Each finger of a robot gripper is swung by a pair of these, one on either side. A crosshead moved by a screw drives them.

- Datum: the fixed pivot, a 20 mm pin with a pressed-in bush 20 x 23 x 14. The x axis points at the finger's pin, 190 mm away.
- The finger's pin has coned ends and takes an M10 countersunk screw from the far side.
- The crosshead's pin, 10.03 mm in diameter, stays on a line 97 degrees clockwise from x. Its distance from the pivot runs from 54.5 mm down to 49 and back as the gripper closes.
- The pin presses square to that line with up to 2.2 kN, both ways.
- Room across: 15 mm between finger and side wall.
- 4,000 a year.

The pin's changing distance calls for a slot, and the slot decides the material. A 10 mm pin on a flat flank, 2,200 N over 14 mm, makes about 1,080 MPa of contact pressure on steel. Aluminium would see about 760, far beyond what it bears. Quenched and tempered 42CrMo4 takes it.

The slot is 10.1 mm wide, open at the end, and starts 43 mm from the pivot. Each prong beside it is 8 mm thick. At 11.5 mm of lever it bends with 2,200 x 11.5 / 147 = 172 MPa.

The link is 14 mm thick, which leaves 0.5 mm on either side. Its finger end is countersunk on both faces: one seats the pin's cone, the other the screw. Either face can therefore lie against the finger, and one piece serves all four places.

Outline, slot and bores are milled from bar in one clamping, which keeps their positions true; then it is blackened.

The part in build123d (millimetres):

```python
"""Inner link."""

import math
from dataclasses import dataclass, replace
from build123d import *

STOCK = 4
LEAD_IN = 0.8
PITCH = {3: 0.5, 4: 0.7, 5: 0.8, 6: 1, 8: 1.25, 10: 1.5, 12: 1.75, 16: 2, 20: 2.5, 24: 3}
CLEARANCE = {3: 3.4, 4: 4.5, 5: 5.5, 6: 6.6, 8: 9, 10: 11, 12: 13.5, 16: 17.5, 24: 26}
HERE = Location()


def up(place, height):
    return place * Pos(0, 0, height)


def over(place, height=0):
    """The place at that height, turned to look the other way."""
    return place * Pos(0, 0, height) * Rot(180, 0, 0)


def oblong(x0, x1, y0, y1, radius=0):
    return [(x0, y0, radius), (x1, y0, radius), (x1, y1, radius), (x0, y1, radius)]


def stretches(corners):
    """Lines and arcs (start, end, point on the arc, signed radius) round corners (x, y, size): a size over 0 rounds, one under 0 chamfers."""
    turns = []
    for before, corner, after in zip(corners[-1:] + corners, corners, corners[1:] + corners[:1]):
        at, size = complex(*corner[:2]), corner[2] if len(corner) > 2 else 0
        back, ahead = (way / abs(way) for way in (complex(*before[:2]) - at, complex(*after[:2]) - at))
        if size > 0:
            half = math.acos((ahead / back).real) / 2
            reach, middle = size / math.tan(half), at + (back + ahead) / abs(back + ahead) * size * (1 / math.sin(half) - 1)
            turns.append((at + back * reach, at + ahead * reach, middle, math.copysign(size, -(ahead / back).imag)))
        else:
            turns.append((at - back * size, at - ahead * size, None, 0))
    path = [part for turn, then in zip(turns, turns[1:] + turns[:1]) for part in (turn, (turn[1], then[0], None, 0))]
    return [(*[None if p is None else (p.real, p.imag) for p in part[:3]], part[3]) for part in path if abs(part[1] - part[0]) > 1e-6]


def edges_of(path):
    return [Edge.make_three_point_arc(a, middle, b) if radius else Edge.make_line(a, b) for a, b, middle, radius in path]


def figure(corners, place=HERE):
    """The sketch inside those corners."""
    with BuildSketch() as sketch:
        with BuildLine():
            add(edges_of(stretches(corners)))
        make_face()
    face = sketch.face()
    return place * (face if face.normal_at().Z > 0 else -face)


def swept_round(profile):
    return Solid.revolve(Face(Wire.make_polygon([(r, 0, z) for r, z in profile])), 360, Axis.Z)


@dataclass
class Seat:
    """A round seat: its floor lies at the place and it is cleared for rise above. island: a spigot left in it; mouth: the height of its lead-in."""
    place: Location
    d: float
    rise: float
    mouth: float = 0
    island: float = 0

    def tools(self):
        r, inner = self.d / 2, self.island / 2
        wall = [(r, self.mouth - LEAD_IN), (r + LEAD_IN, self.mouth), (r, self.mouth)] if self.mouth else []
        return [self.place * swept_round([(inner, 0), (r, 0), *wall, (inner, self.mouth)] if wall else [(inner, 0), (r, 0), (r, self.rise), (inner, self.rise)])]


@dataclass
class Flat:
    """A milled face at the place, cleared for rise above it within the corners."""
    place: Location
    corners: list
    rise: float = STOCK + 1

    def tools(self):
        return [self.place * Solid.extrude(figure(self.corners), (0, 0, self.rise))]


@dataclass
class Holes:
    """Holes that go down from their places. kind: drill, tap or ream; spot: (diameter, height) of a spot face or counterbore; sink: of a countersink; onward: a passage behind a thread; fine: its pitch, if not coarse."""
    places: list
    d: float
    depth: float
    kind: str = "drill"
    through: bool = False
    spot: tuple = None
    sink: float = 0
    onward: float = 0
    fine: float = 0

    @property
    def pitch(self):
        return self.fine or PITCH[self.d]

    @property
    def core(self):
        return round(self.d - self.pitch + 0.001, 1) if self.kind == "tap" else self.d - 0.2 if self.kind == "ream" else self.d

    @property
    def drilled(self):
        return self.depth + self.onward + (0 if self.through else 2 * self.pitch if self.kind == "tap" else 0.6 if self.kind == "ream" else 0)

    def within(self, place):
        return replace(self, places=[place.inverse() * p for p in self.places])

    def only(self, *numbers):
        return replace(self, places=[self.places[k] for k in numbers])

    def tools(self):
        r, core = self.d / 2, self.core / 2
        top = [(0, self.spot[1]), (self.spot[0] / 2, self.spot[1]), (self.spot[0] / 2, 0), (r, 0)] if self.spot else [(0, 0.5), (r, 0.5)]
        if self.sink:
            top = [(0, 0), (self.sink / 2, 0), (r, r - self.sink / 2)]
        below = [(core, -self.depth), (core, -self.drilled)] if self.drilled > self.depth else []
        tool = swept_round([*top, (r, -self.depth), *below, (0, -self.drilled - (0 if self.through else core / math.tan(math.radians(59))))])
        return [place * tool for place in self.places]


def machine(*features):
    """Cuts faces, seats and holes from the part that is being built."""
    add([tool for feature in features for tool in feature.tools()], mode=Mode.SUBTRACT, clean=False)


LINK_BUSH = (20, 23, 14)
LINK_THICK = 14
LINK_R = 20
LINK_LONG = 190
LINK_OPEN = 33
CRANK_OPEN = 26
LINK_SINK = 22.4
OUTER_LINK_OUTLINE = oblong(-LINK_R, LINK_LONG + LINK_R, -LINK_R, LINK_R, LINK_R - 0.5)
CRANK = Rot(0, 0, CRANK_OPEN - 90 - LINK_OPEN)


def on_crank(x, y, size):
    return (*tuple((CRANK * Pos(x, y)).position)[:2], size)


INNER_LINK_OUTLINE = [on_crank(63, -13, 4), on_crank(63, 13, 4), (14, -LINK_R, 11), *OUTER_LINK_OUTLINE[1:3], (-LINK_R + 1, LINK_R, LINK_R - 0.5)]
CRANK_SLOT = [Flat(up(CRANK, -1), oblong(43, 80, -5.05, 5.05, 5), LINK_THICK + 2)]
LINK_BORE = [Seat(up(HERE, -1), LINK_BUSH[1], LINK_THICK + 1, LINK_THICK + 1)]
LINK_ENDS = [Holes([place * Pos(LINK_LONG, 0)], CLEARANCE[10], LINK_THICK + 0.5, through=True, sink=LINK_SINK) for place in (up(HERE, LINK_THICK), over(HERE))]

with BuildPart() as part:
    extrude(figure(INNER_LINK_OUTLINE), LINK_THICK)
    machine(*CRANK_SLOT, *LINK_BORE, *LINK_ENDS)

result = part.part
```
